- Job: a dock sucks dirt out of a robot vacuum through a short nozzle. This part closes the joint between the nozzle and the robot's port each time the robot parks, about once a day.
- Nozzle: its end face is 42 x 19.2 mm, round an opening of 36 x 14 with 2 mm corners.
- Port: a flat face at least as large, with the same opening on the same centre. Parked, it stands 2.85 mm from the nozzle.
- Approach: straight on over the last 2 mm, and within 0.3 mm sideways.
- Force: the robot can spare about 4 N to close the joint.
- Suction: up to 27 kPa, with grit and hair passing.
- The part stays on the dock.

The robot has little push to give, so the seal must be soft, and it must close on a face that never arrives at quite the same place. A frame die-cut from 4 mm foam does this and is glued to the nozzle.

Parked, it is squeezed by 1.15 mm, or 29%. That leaves room for error in where the robot stops.

The opening repeats the nozzle's 36 x 14 mm, so there is no step to catch hair. The band is 3 mm wide, ten times the sideways play. Its area is about 326 mm²; a foam that needs no more than 10 kPa at this squeeze takes 3.3 N, within the robot's 4 N. A wider band would use up that margin.

The part in FreeCAD (millimetres):

```python
"""Nozzle seal."""

import FreeCAD as App
import Part
from FreeCAD import Vector

FOAM = 4
PORT = (40, 76, 16, 30)


def prism(w, h, r):
    """A block centred on the z axis, FOAM high, with upright edges rounded to r."""
    box = Part.makeBox(w, h, FOAM, Vector(-w / 2, -h / 2, 0))
    return box.makeFillet(r, [e for e in box.Edges if e.BoundBox.ZLength > FOAM / 2])


w = PORT[1] - PORT[0]
h = PORT[3] - PORT[2]
band = 3

seal = prism(w + 2 * band, h + 2 * band, 4).cut(prism(w, h, 2))

result = seal
Part.show(result)
```
